The forearm of a palletizing robot hangs under its elbow reducer. I need the plate inside the forearm that takes the reducer's output.

Datum: the elbow axis. The output has a flat face 130 mm across, a 50 mm spigot 5 mm long and sixteen M10 threads, 21 mm deep, on a 110 mm circle. Round it the reducer's fixed case, 160 mm across, ends 4 mm above that face. The forearm's side plates stand 140.5 mm apart inside, with their tops 3 mm below the output's face. Its end plate lies 95 mm behind the axis, and its 4.76 mm top sheet begins 215 mm in front. A stop dog, 38 by 51 mm, must stand on the plate 180 mm in front.

Loads: 1.6 kN m of tilt, 1.9 kN m of torque at the drive's peak, and roughly twice that torque when the dog meets its buffer. The screws go in from below, through an opening in the forearm's floor. The face must end up square to the finished arm.

Squareness decides the order of work. The plate is plasma cut from 25.4 mm S235 and welded into the forearm; only then is its seat spot faced 3 mm deep, bored and drilled. Welding can no longer pull it out of true.

It fills the space between the side plates, 140.5 mm, and runs from the end plate to the top sheet, 310 mm. All four edges can be welded, and the dog gets solid metal under it.

The spot face is 164 mm across, 2 mm clear of the case all round, so it runs off both long edges, 3 mm above the side plates, and leaves 22.4 mm under the screws. A 50 mm bore centres the spigot.

The sixteen holes are 11 mm, so the screws carry no shear. At 38 kN each and a friction of 0.15 they hold 16 × 38 × 0.15 × 0.055 = 5 kN m, more than the blow at the stop. Tilt adds only 4 × 1.6 / (16 × 0.11) = 3.6 kN to the most loaded screw.

CAD program (build123d, mm):

```python
"""Hub plate."""

import math
from build123d import *

UP, DOWN, RIGHT, LEFT, FRONT, BACK = (0, 0, 1), (0, 0, -1), (1, 0, 0), (-1, 0, 0), (0, 1, 0), (0, -1, 0)
MIDDLE = [(0, 0)]
CUT = Mode.SUBTRACT


def polar(radius, angle):
    return radius * math.cos(math.radians(angle)), radius * math.sin(math.radians(angle))


def circle_of(count, d, start=0.0):
    return [polar(d / 2, start + 360 * k / count) for k in range(count)]


T5 = 4.76
T25 = 25.4
FACING = 3  # the least that is milled off a seat after welding
LEAD_IN = 0.8
CLEAR = {3: 3.4, 4: 4.5, 5: 5.5, 6: 6.6, 8: 9, 10: 11, 12: 13.5, 16: 17.5, 20: 22}
RV_SPIGOT = 50
RV_OUTPUT_BOLTS = circle_of(16, 110, 11.25)
HUB_SPOT = 164
FORE_W = 150
FORE_TAIL = 95
FORE_INSIDE = FORE_W - 2 * T5
TAPER_START = 215


def facing(way, x=0.0, y=0.0, z=0.0):
    """A frame whose z looks that way; on upright faces its y is up."""
    across = {UP: RIGHT, DOWN: RIGHT, BACK: RIGHT, FRONT: LEFT, RIGHT: FRONT, LEFT: BACK}[way]
    return Plane((x, y, z), across, way).location


def block(w, d, z0, z1, at=MIDDLE, face=Location(), mode=Mode.ADD):
    with Locations(*[face * Pos(x, y, (z0 + z1) / 2) for x, y in at]):
        Box(w, d, abs(z1 - z0), mode=mode)


def boss(d, z0, z1, at=MIDDLE, face=Location(), mode=Mode.ADD):
    with Locations(*[face * Pos(x, y, (z0 + z1) / 2) for x, y in at]):
        Cylinder(d / 2, abs(z1 - z0), mode=mode)


def drilled(d, at=MIDDLE, face=Location()):
    with Locations(*[face * Pos(x, y) for x, y in at]):
        Hole(d / 2)


def turned(*profile, at=(0, 0), mode=Mode.ADD):
    """Revolves corners (diameter, z) or (diameter, z, chamfer) about an upright axis."""
    points = [Vector(corner[0] / 2, corner[1]) for corner in profile]
    outline = []
    for k, corner in enumerate(profile):
        near = (points[k - 1], points[(k + 1) % len(points)])
        outline += [points[k] + (p - points[k]).normalized() * corner[2] for p in near] if len(corner) > 2 else [points[k]]
    with BuildSketch(Plane(facing(BACK, *at))) as section:
        Polygon(*outline, align=None)
    revolve(section.sketch, Axis((*at, 0), UP), mode=mode)


def bored(d, top, at=(0, 0), both=False, bottom=0):
    """A pilot bore through a plate, with a lead-in on top or on both sides."""
    mouth = d + 2 * LEAD_IN
    below = [(mouth, bottom), (d, bottom + LEAD_IN)] if both else [(d, bottom)]
    turned((0, bottom), *below, (d, top - LEAD_IN), (mouth, top), (0, top), at=at, mode=CUT)


def spot_faced(d, face, depth=FACING, pilot=False):
    """A round seat sunk into a face; a rim that centres something has a lead-in."""
    boss(d, 0, -depth, face=face, mode=CUT)
    if pilot:
        with Locations(face * Pos(0, 0, -LEAD_IN / 2)):
            Cone(d / 2, d / 2 + LEAD_IN, LEAD_IN, mode=CUT)


with BuildPart() as p:
    block(FORE_INSIDE, FORE_TAIL + TAPER_START, 0, T25, [(0, (TAPER_START - FORE_TAIL) / 2)])
    spot_faced(HUB_SPOT, facing(UP, z=T25))
    bored(RV_SPIGOT, T25 - FACING)
    drilled(CLEAR[10], RV_OUTPUT_BOLTS)  # at 38 kN each they hold 5,000 N m by friction

result = p.part
```
